- Needed: 80 a year, for a robot's upper arm. The part hangs under one drive and holds the elbow drive below it.
- Datum: elbow axis (x), with z up the arm.
- Upper drive: its 70 mm flange rests on this part at z 147.9. A 55 mm cover passes down through, and six M3 screws enter from below on a 62 mm circle.
- Elbow drive's output: end face at x 37.5, 46 mm pilot, six M4 threads on a 38.5 mm circle. The drive's cable comes in from the opposite side, through the middle of the second leg.
- A separate second leg, 4.76 mm thick, bears on this part at x −38.3. It goes on last, after the forearm has come in from that side.
- Rear cover: screwed on at x ±14, z 141.9, y 36.
- Peak torque: 64 N m about the elbow, and 64 N m about the arm.
- The forearm turns between x ±35.5. Covers leave 88 mm across.

The forearm must enter from one side, so this is an L: a saddle and one leg, milled from 7075. The other leg is added afterwards.

The saddle is 12 mm thick. A 55.1 mm bore centres the upper drive's cover, and six clearance holes pass its screws. Its edge facing the second leg takes two M3 screws and two 6 mm dowels 26 mm apart. The dowels carry the load across; the small screws only clamp.

The leg is 6 mm thick, which keeps it between the forearm at 35.5 mm and the covers at 44. It is 40 mm wide. Torque about the arm becomes 64 / 0.08 m = 800 N at each leg, or 109 N m at the saddle: 68 MPa. The elbow's own peak adds 40 at most, far below 7075's yield.

At the elbow the leg widens to 52 mm for the 1.5 mm deep pilot seat, a 23 mm bore that only saves weight, and six countersunk M4 screws, whose heads stay flush under the cover.

The model, in build123d:

```python
"""Elbow fork. Its saddle hangs under the upper arm's drive, its leg goes on the elbow drive.."""

import math
from types import SimpleNamespace as Sizes
from build123d import *

UPPER_ARM = 284
LEAD = 0.4  # lead-in chamfer
DOWEL_FIT = 0.02  # a dowel's hole is reamed this much under size in one part, and over size in the other
CLEAR = {2: 2.4, 2.5: 2.9, 3: 3.4, 4: 4.5, 5: 5.5, 6: 6.6, 8: 9}  # clearance holes
PITCH = {2: 0.4, 2.5: 0.45, 3: 0.5, 4: 0.7, 5: 0.8, 6: 1.0, 8: 1.25}
SUNK_HEAD = {3: (6.72, 2), 4: (8.96, 2.5), 5: (11.2, 3), 6: (13.44, 4)}  # ISO 10642: head, key
DOWN = (Align.CENTER, Align.CENTER, Align.MAX)


def polar(radius, count, start=0):
    """Points evenly spaced on a circle."""
    return [(radius * math.cos(math.radians(start + 360 * k / count)), radius * math.sin(math.radians(start + 360 * k / count))) for k in range(count)]


def facing(at, way, x_dir=None):
    """A place at a point, whose z points that way."""
    return Plane(at, x_dir=x_dir or ((0, 1, 0) if abs(way[0]) > 0.9 else (1, 0, 0)), z_dir=way).location


def bores(face, points, diameter, depth):
    """Round holes that go down from a face."""
    with Locations(*[face * Pos(*p) for p in points]):
        Cylinder(diameter / 2, depth, align=DOWN, mode=Mode.SUBTRACT)


def tapped(face, points, size, depth):
    """Blind threads, each with its tap drill three pitches deeper."""
    bores(face, points, size, depth)
    bores(face, points, size - PITCH[size], depth + 3 * PITCH[size])


def reamed(face, points, diameter, depth):
    """Blind holes for dowels, which end in the point of a drill 0.2 smaller."""
    bores(face, points, diameter, depth)
    with Locations(*[face * Pos(*p, -depth) for p in points]):
        Cone(0, round(diameter) / 2 - 0.1, 0.3 * (round(diameter) - 0.2), align=DOWN, mode=Mode.SUBTRACT)


def countersunk(face, points, size, depth):
    """Clearance holes for ISO 10642 screws."""
    bores(face, points, CLEAR[size], depth)
    with Locations(*[face * Pos(*p) for p in points]):
        Cone(size / 2, SUNK_HEAD[size][0] / 2, (SUNK_HEAD[size][0] - size) / 2, align=DOWN, mode=Mode.SUBTRACT)


def seat(face, diameter, depth, at=(0, 0)):
    """A bore that centres something, with its lead-in."""
    bores(face, [at], diameter, depth)
    with Locations(face * Pos(*at)):
        Cone(diameter / 2, diameter / 2 + LEAD, LEAD, align=DOWN, mode=Mode.SUBTRACT)


SPIGOT = 1.5  # height of the pilots between the parts of a drive
CHEEK = 6  # thickness of the arms' cheeks
BOARD_T = 1.6
NOTCHES = (33, 206)  # where the leads of motor and brake pass the board's rim


def drive(**sizes):
    """A drive's sizes, and the stations along its axis that follow from them."""
    d = Sizes(**sizes)
    d.z_race = d.pilot - d.roller[2]  # back of the crossed roller bearing
    d.z_boss = d.z_race - d.hub  # front of the flexspline
    d.z_clamp = d.z_boss - d.boss_t
    d.z_journal = d.z_clamp - d.clamp_t
    d.z_back = d.z_boss - d.cup  # back of the circular spline
    d.z_spline = d.z_back + d.spline
    d.z_stack = d.z_back - 1 - (d.coils + d.stack) / 2  # the stator's shoulder
    d.z_bulkhead = d.z_back - 1.8 - d.coils
    d.z_rear = d.z_bulkhead - d.ball[2] - 0.8
    d.z_flange = d.z_rear + SPIGOT - d.flange_t  # the end cover's flange, under the tie screws
    d.z_magnet = d.z_rear - d.brake_t - 0.2
    d.z_board = d.z_magnet - 4.5
    d.z_room = d.z_board - BOARD_T - d.headroom
    d.z_end = d.z_room - d.end_wall
    d.z_idler = d.z_end - d.stand  # shoulder of the idler bearing
    d.cavity = d.cover - 2 * d.cover_wall
    d.board_pcd = d.cavity - 8
    d.seal = d.flange + 6
    d.ties, d.outputs, d.flexes = polar(d.pcd / 2, d.tie_count, 180 / d.tie_count), polar(d.out_pcd / 2, d.out_count, 180 / d.out_count), polar(d.flex_pcd / 2, d.flex_count)
    d.keepers = polar(d.pcd / 2, 2)
    d.post_r = d.board_pcd / 2 - 1
    d.posts = polar(d.post_r, 3, 60)
    d.bus_plugs = [(-0.165 * d.cavity, side * 0.31 * d.cavity) for side in (1, -1)]
    d.link_plugs = [(0.06 * d.cavity, side * 0.39 * d.cavity) for side in (1, -1)]  # large drives only
    d.lead_way = 3 * d.lead + 0.7
    d.motor_plug, d.brake_plug = (0.39 * d.cavity, 0), (-0.33 * d.cavity, -0.16 * d.cavity)
    d.notches = [polar(d.cavity / 2 - 2 * d.lead, 1, angle)[0] for angle in NOTCHES]
    return d


SMALL = drive(name="S", od=70, pcd=62, tie=3, tie_count=6, roller=(30, 55, 10), pilot=2, hub=2, nose=8.5, flange=46, well=(31, 5.4), out_pcd=38.5, out=4, out_count=6,
              frame=20, teeth_d=50.8, cup=14, spline=6, spline_pilot=56, boss=31, boss_t=2.5, boss_bore=18, flex_pcd=24, flex=3, flex_count=12, flex_length=22, clamp_t=4.8,
              motor=50, stack=8, coils=16, gap_d=35, rotor=26, rim=1.6, ball=(12, 18, 4), tube=(9, 0.5), shaft_bore=9.8, brake=37, brake_t=7.5, post_length=18,
              cover=55, flange_t=4, cover_wall=1.5, headroom=4.8, end_wall=1.6, stand=0.5, idler=(17, 23, 4), keeper=(2.5, 20, 9), cable=3, bus=1.3, lead=1, rated=26, peak=64)


def saddle_holes(face, d, thickness):
    """Where a link lies on a drive's end cover, under the heads of the tie screws."""
    seat(face, d.cover + 0.1, thickness)
    bores(face, d.ties, CLEAR[d.tie], thickness)


def output_holes(face, d, thickness, sunk=True):
    """Where a link goes on a drive's output: the flange's pilot, a bore in the middle, and the screws from the far side."""
    seat(face, d.flange, SPIGOT)
    bores(face, [(0, 0)], d.well[0] - 8, thickness)
    if sunk:
        countersunk(face * Pos(Z=-thickness) * Rot(Y=180), d.outputs, d.out, thickness)
    else:
        bores(face, d.outputs, CLEAR[d.out], thickness)


def outline(plane, *corners):
    """A flat shape through corners (x, y) or (x, y, radius)."""
    with BuildSketch(plane) as sketch:
        points = [c[:2] for c in corners]
        Polygon(*(points if sum(a[0] * b[1] - b[0] * a[1] for a, b in zip(points, points[1:] + points[:1])) > 0 else points[::-1]), align=None)
        for corner in corners:
            if len(corner) > 2:
                fillet(sketch.vertices().sort_by_distance(corner[:2])[0], corner[2])
    return sketch.sketch


def paired(*corners):
    """The corners of one side, then their mirror images back along the other."""
    return [*corners, *((-c[0], *c[1:]) for c in corners[::-1] if c[0])]


def from_behind(y):
    """A face that looks to the rear; points on it read (z, x)."""
    return facing((0, y, 0), (0, 1, 0), (0, 0, 1))


def both(*spots):
    """Points (z, x) on both sides of the middle."""
    return [(z, s * x) for z, x in spots for s in (-1, 1)]


PLATE_5 = 4.76
YOKE_BASE = (-80, -70)
TWIST_SEAT = YOKE_BASE[0] + SPIGOT - SMALL.nose
ELBOW_SEAT = 29  # x of the elbow drive's seat
FORK_X, FORK_IDLER_X, FORK_HALF, FORK_T = ELBOW_SEAT + SMALL.nose - SPIGOT, ELBOW_SEAT + SMALL.z_idler, 20, 12
FORK_TOP = UPPER_ARM + TWIST_SEAT + SMALL.z_flange  # the upper arm's pieces are drawn about the elbow
UPPER_MOUNTS = both((FORK_TOP - FORK_T / 2, 14))
FORK_SCREWS = (-4.5, 4.5)
FORK_DOWELS, FORK_DOWEL = (-13, 13), (6, 12)


def about_x(*corners):
    """The corners of one side, then their mirror images about X."""
    return [*corners, *((x, -y, *radius) for x, y, *radius in corners[::-1])]


def fork_leg(plane):
    return outline(plane, *paired((26, -26, 25), (26, 14, 20), (FORK_HALF, 40, 30), (FORK_HALF, FORK_TOP)))


with BuildPart() as fork:
    extrude(fork_leg(Plane.YZ.offset(FORK_X)), CHEEK)
    extrude(outline(Plane.XY.offset(FORK_TOP), *about_x((FORK_IDLER_X, FORK_HALF), (-20, 36), (20, 36), (FORK_X - 3, FORK_HALF, 5), (FORK_X, FORK_HALF))), -FORK_T)
    output_holes(facing((FORK_X, 0, 0), (-1, 0, 0)), SMALL, CHEEK)
    saddle_holes(Pos(Z=FORK_TOP), SMALL, FORK_T)
    edge = facing((FORK_IDLER_X, 0, FORK_TOP - FORK_T / 2), (-1, 0, 0))
    tapped(edge, [(y, 0) for y in FORK_SCREWS], 3, 7)
    reamed(edge, [(y, 0) for y in FORK_DOWELS], FORK_DOWEL[0] + DOWEL_FIT, FORK_DOWEL[1] - PLATE_5 + 0.8)
    tapped(from_behind(36), UPPER_MOUNTS, 3, 7)

result = fork.part
```
